Close the outer end of a drone's left wing and hold its position light. 30 are needed a year.

The wing ends at y 1,550 from the centre line, on a flat rib. There its section runs from x 147 at the nose to x −104 at the tail (x forward from the aircraft's tail) and is about 30 mm thick. The tip must carry that section on smoothly and may reach y 1,585. The rib stops at x −23; behind it a control surface ends at y 1,546.5 and must stay free.

The light is 20 mm long, 8 mm wide and 19 mm high. It sits at x 0 and must be seen from outside, above and below. Its lead comes through a window in the rib at x 38. The air load is about 3 N. Mass counts here, as it sits at the end of the wing.

The shape curves in every direction, has a pocket and should be hollow. Sintered PA12 gives all three without a mould, and the piece is painted with the wing.

The tip reaches 30 mm beyond the wing. Its thickness stays full for the first 16 mm and then falls to 72% at the end, which rounds the edge off. Inside it is hollow from 2 to 28 mm, with walls of about 1.5 mm above and below, ample for 3 N. A hollow that ended at 20 mm would leave the outer 10 mm solid apart from the light's pocket: about 40 g of a 67 g tip, too much at the end of the wing. Running on to 28 mm saves about 25 g, so the tip weighs about 42 g. Towards its end the hollow narrows sooner than the skin, which keeps the wall at about 1.5 mm under the rounded edge, and it leaves walls of 1.5 mm round the light's pocket. The closed inner face is the glue face on the rib as far back as x −23; behind that it stands 3.7 mm clear of the control surface.

The light's pocket cuts through the full height at the outer edge, so the light shows above, below and outward. It has 0.1 mm of play at each end. A 12 mm hole at x 38 brings the lead in, and an 8 mm hole leads on to the pocket. Both also let loose powder out of the hollow.

The model, in build123d:

```python
"""Left wing tip."""

import math
from bisect import bisect
from functools import cache
from build123d import *

WING_ROWS = [
    (0, 1383, 374, -2, 279, 255, 255, 375, 160, 165, 225, 270, 190),
    (100, 1332, 371, -1, 280, 230, 255, 365, 95, 145, 205, 245, 140),
    (200, 1210, 366, 8, 281, 185, 245, 310, 25, 120, 180, 195, 85),
    (300, 1058, 357, 60, 283, 140, 215, 210, 25, 105, 155, 145, 55),
    (402, 900, 344, 143, 289, 112, 195, 135, 65, 98, 125, 100, 50),
    (500, 790, 334, 162, 293, 100, 148, 110, 65, 86, 92, 72, 46),
    (600, 721, 329, 160, 295, 92, 120, 92, 60, 76, 72, 56, 42),
    (700, 660, 326, 147, 296, 84, 104, 80, 55, 68, 62, 50, 40),
    (800, 599, 323, 123, 297, 76, 93, 72, 50, 62, 56, 46, 38),
    (1057, 444, 314, 46, 302, 60, 72, 57, 42, 50, 48, 42, 38),
    (1320, 286, 303, -34, 311, 46, 54, 44, 33, 42, 46, 42, 40),
    (1580, 129, 292, -113, 320, 32, 32, 28, 22, 36, 46, 46, 44),
]
ROOT_Y = 402  # the wings part from the body here
TIP_Y = 1550
TIP_ROWS = [(0.2, 1), (8, 1), (16, 1), (23, 0.96), (28, 0.86), (30, 0.72)]  # beyond TIP_Y, share of the thickness
TIP_HOLLOW = [(2, 1), (16, 1), (23, 0.94), (28, 0.79)]  # as above; it narrows sooner, to keep the wall under the rounded edge
TIP_WALL = 1.5
WALL = 1.0
SEAM = 0.2
EDGE_HALF = WALL + 0.1
CHORD_STEPS = 20
WEB = 2
FIT = 0.1
ROOT_WINDOWS = [(365, 50), (485, 50), (790, 110)]
WING_RIBS = [  # y, windows
    (ROOT_Y + SEAM + WEB / 2, ROOT_WINDOWS), (630, [(445, 50), (628, 50)]), (783, [(385, 130), (553, 40)]), (936, [(315, 140)]),
    (1052, [(265, 120)]), (1300, [(150, 90)]), (TIP_Y - WEB / 2, [(38, 30)]),
]
LIGHT_X, LIGHT = 0, (20, 8, 19)


@cache
def _row_bends():
    """Second derivatives of the fair curves that run through the rows, level at the centre line."""
    ys = [row[0] for row in WING_ROWS]
    columns = []
    for values in list(zip(*WING_ROWS))[1:]:
        bends = [0.0] * len(ys)
        for _ in range(40):
            bends[0] = 3 * (values[1] - values[0]) / ys[1] ** 2 - bends[1] / 2
            for k in range(1, len(ys) - 1):
                a, b = ys[k] - ys[k - 1], ys[k + 1] - ys[k]
                kink = (values[k + 1] - values[k]) / b - (values[k] - values[k - 1]) / a
                bends[k] = (6 * kink - a * bends[k - 1] - b * bends[k + 1]) / (2 * (a + b))
        columns.append((values, bends))
    return ys, columns


@cache
def station(y):
    """The wing's row at any y."""
    ys, columns = _row_bends()
    k = min(bisect(ys, abs(y)), len(ys) - 1) - 1
    h = ys[k + 1] - ys[k]
    t = (abs(y) - ys[k]) / h
    return [(1 - t) * v[k] + t * v[k + 1] - t * (1 - t) * h * h / 6 * ((2 - t) * m[k] + (1 + t) * m[k + 1]) for v, m in columns]


def _outer(u, y, side):
    le_x, le_z, te_x, te_z, *full = station(y)
    s = u * u
    weight = sum(w * math.comb(3, k) * s**k * (1 - s) ** (3 - k) for k, w in enumerate(full[:4] if side > 0 else full[4:]))
    return Vector(le_x + (te_x - le_x) * s, y, le_z + (te_z - le_z) * s + side * (u * (1 - s) * weight + EDGE_HALF * s))


def skin_point(u, y, side, depth=0.0):
    """A point of the upper (side 1) or lower (-1) skin, depth below its face; u runs from 0 at the leading edge to 1 at the trailing edge."""
    point = _outer(u, y, side)
    if not depth:
        return point
    normal = (_outer(u, y + 0.5, side) - _outer(u, y - 0.5, side)).cross(_outer(u + 0.001, y, side) - _outer(u - 0.001, y, side)).normalized() * side
    return point - Vector(normal.X, 0, normal.Z) * (depth / (1 - normal.Y**2))


def skin_u(x, y, side=1, depth=0.0):
    le_x, _, te_x = station(y)[:3]
    aim = x
    for _ in range(8 if depth else 1):
        u = math.sqrt(max((le_x - aim) / (le_x - te_x), 0))
        aim += x - skin_point(u, y, side, depth).X
    return u


def skin_z(x, y, side=1, depth=0.0):
    return skin_point(skin_u(x, y, side, depth), y, side, depth).Z


def spaced(a, b, steps):
    return [a + (b - a) * k / steps for k in range(steps + 1)]


def between(a, b):
    """The outline that two curves enclose."""
    return Wire([a, Edge.make_line(a @ 1, b @ 1), b, *([Edge.make_line(b @ 0, a @ 0)] if (a @ 0 - b @ 0).length > 1e-5 else [])])


def mid_z(x, y):
    return (skin_z(x, y) + skin_z(x, y, -1)) / 2


LIGHT_PLACE = Pos(LIGHT_X, TIP_Y + TIP_ROWS[-1][0] - LIGHT[1] / 2 + 0.5, mid_z(LIGHT_X, TIP_Y + TIP_ROWS[-1][0])) * Rot(0, 7, 0)


def tip_section(y, share, depth=0.0, u0=0.0, u1=1.0):
    sides = [[skin_point(u, y, side, depth) for u in spaced(u0, u1, CHORD_STEPS)] for side in (1, -1)]
    curves = [[(a + b) / 2 + (a - b) * (side * share / 2) for a, b in zip(*sides)] for side in (1, -1)]
    return between(*(Edge.make_spline(c, parameters=list(range(CHORD_STEPS + 1))) for c in curves))


@cache
def make_left_wing_tip():
    wire_x = WING_RIBS[-1][1][0][0]
    with BuildPart() as hollow:
        add(Solid.make_loft([tip_section(TIP_Y + dy, share, TIP_WALL, 0.15, 0.92) for dy, share in TIP_HOLLOW], ruled=True))
        with Locations(LIGHT_PLACE):
            Box(LIGHT[0] + 2 * (FIT + TIP_WALL), LIGHT[1] + 2 * TIP_WALL, 40, mode=Mode.SUBTRACT)  # leaves walls round the light's pocket
    with BuildPart() as tip:
        add(Solid.make_loft([tip_section(TIP_Y + dy, share) for dy, share in TIP_ROWS]))
        add(hollow.part, mode=Mode.SUBTRACT)
        with Locations(LIGHT_PLACE):
            Box(LIGHT[0] + 2 * FIT, LIGHT[1], 40, mode=Mode.SUBTRACT)
            Cylinder(4, 20, rotation=(90, 0, 0), mode=Mode.SUBTRACT)
        with Locations((wire_x, TIP_Y, mid_z(wire_x, TIP_Y))):
            Cylinder(6, 10, rotation=(90, 0, 0), mode=Mode.SUBTRACT)  # the light's lead
    return tip.part


result = make_left_wing_tip()
```
